The last motor of the robot lies beside the wrist, where car bodies can knock it. Design a guard for its outer side that also holds a cable.

The guard bolts to an upright milled pad with two M6 threads, one 42 mm above the other. Their midpoint is the datum and is level with the motor's axis. The pad ends 25 mm behind the threads; there the motor starts, 100 mm square, its near face 13 mm inside the pad's plane. Body and brake, which need shielding, end 230 mm behind the datum. Two plugs stand on top at 207 and 248 mm and need free space above them.

A 9 mm cable runs parallel to the motor, 117 mm above its axis and 132 mm inside the pad's plane. Hold it 134 mm behind the datum, in a loop clamp with its seat 7.5 mm above the cable's centre and its M5 screw 14.5 mm beside it. A knock of 300 N on the free end must not reach the motor. 400 a year.

Stiffness sizes this guard, as it sticks out from one end like a diving board. I choose 5 mm S355, laser-cut and bent, tumbled and powder coated. The plate reaches 244 mm behind the threads, past body and brake.

Pushed inward, it bends over the pad's end, 219 mm from the load. The weakest place is just behind, where a 78 × 14 mm slot leaves 78 mm of height: 300 × 215 / (78 × 5² / 6) = 198 MPa, well below yield. The end moves about 6 mm, and the motor is 13 mm away.

The cable is held by a strip of the same sheet, 42 mm wide. It rises past the motor, bends inward on a 10 mm radius and reaches over the top. The clamp hangs under it on an M5 thread tapped in the sheet. The strip ends 164 mm behind the datum, ahead of both plugs, so these can still be pulled upward.

The model, in FreeCAD:

```python
"""Motor guard. The datum, midway between the M6 threads on the pad's plane, is at (-152, -162, -57); x runs backward along the motor, y inward and z up."""

import FreeCAD as App
import Part
from FreeCAD import Vector

CLEARANCE = {3: 3.4, 4: 4.5, 5: 5.5, 6: 6.6, 8: 9, 10: 11, 12: 14, 16: 17.5, 20: 22}

CLIP_REACH = 10
LEAD_D = 9
PLATE = 5
PLATE_BEND = 10
WRIST_PAD_Y = -162
MOTOR_GUARD_THICK = PLATE
MOTOR_GUARD_OUTLINE = [(-166, -114), (62, -114), (92, -88), (92, -8), (-30, -8), (-40, -22), (-166, -22)]
MOTOR_GUARD_SLOT, MOTOR_GUARD_BRIDGE = (-84, -95, 78, 14), (-30, 12, 70, -18)
MOTOR_GUARD_SCREWS = [(-152, -36), (-152, -78)]
MOTOR_GUARD_SCREW_SIZE = 6
GUARD_CLIP = (-18, -30)
GUARD_CLIP_SCREW_SIZE = 5


def outline(points, y0, y1, radius):
    """A plate with its outline (x, z), from y0 to y1, with round corners."""
    corners = [Vector(x, y0, z) for x, z in points]
    plate = Part.Face(Part.makePolygon(corners + corners[:1])).extrude(Vector(0, y1 - y0, 0))
    return plate.makeFillet(radius, [e for e in plate.Edges if e.BoundBox.YLength > abs(y1 - y0) / 2])


def fold_x(y, z0, top, reach, thick, x0, x1, radius):
    """Bent sheet with its section (y, z), from x0 to x1."""
    h = thick / 2
    section = [(y - h, z0), (y + h, z0), (y + h, top - h), (reach, top - h), (reach, top + h), (y - h, top + h)]
    corners = [Vector(x0, *p) for p in section]
    sheet = Part.Face(Part.makePolygon(corners + corners[:1])).extrude(Vector(x1 - x0, 0, 0))
    for side, r in ((h, radius), (-h, radius + thick)):
        corner = Vector((x0 + x1) / 2, y + side, top - side)
        sheet = sheet.makeFillet(r, [e for e in sheet.Edges if e.CenterOfMass.distanceToPoint(corner) < 0.01])
    return sheet


x0, x1, top, reach = MOTOR_GUARD_BRIDGE
x, z, length, width = MOTOR_GUARD_SLOT
y = WRIST_PAD_Y - MOTOR_GUARD_THICK / 2

guard = outline(MOTOR_GUARD_OUTLINE, WRIST_PAD_Y - MOTOR_GUARD_THICK, WRIST_PAD_Y, 4)
guard = guard.fuse(fold_x(y, -40, top, reach, MOTOR_GUARD_THICK, x0, x1, PLATE_BEND)).removeSplitter()

slot = [
    (x - length / 2, z - width / 2),
    (x + length / 2, z - width / 2),
    (x + length / 2, z + width / 2),
    (x - length / 2, z + width / 2),
]
cuts = [outline(slot, WRIST_PAD_Y - MOTOR_GUARD_THICK - 0.5, WRIST_PAD_Y + 0.5, 3)]
for sx, sz in MOTOR_GUARD_SCREWS:
    cuts.append(Part.makeCylinder(
        CLEARANCE[MOTOR_GUARD_SCREW_SIZE] / 2, MOTOR_GUARD_THICK + 1,
        Vector(sx, WRIST_PAD_Y + 0.5, sz), Vector(0, -1, 0)))
cuts.append(Part.makeCylinder(
    GUARD_CLIP_SCREW_SIZE / 2, MOTOR_GUARD_THICK + 1,
    Vector(GUARD_CLIP[0], GUARD_CLIP[1] - LEAD_D / 2 - CLIP_REACH, top - MOTOR_GUARD_THICK / 2 - 0.5)))

result = guard.cut(cuts).removeSplitter()
Part.show(result)
```
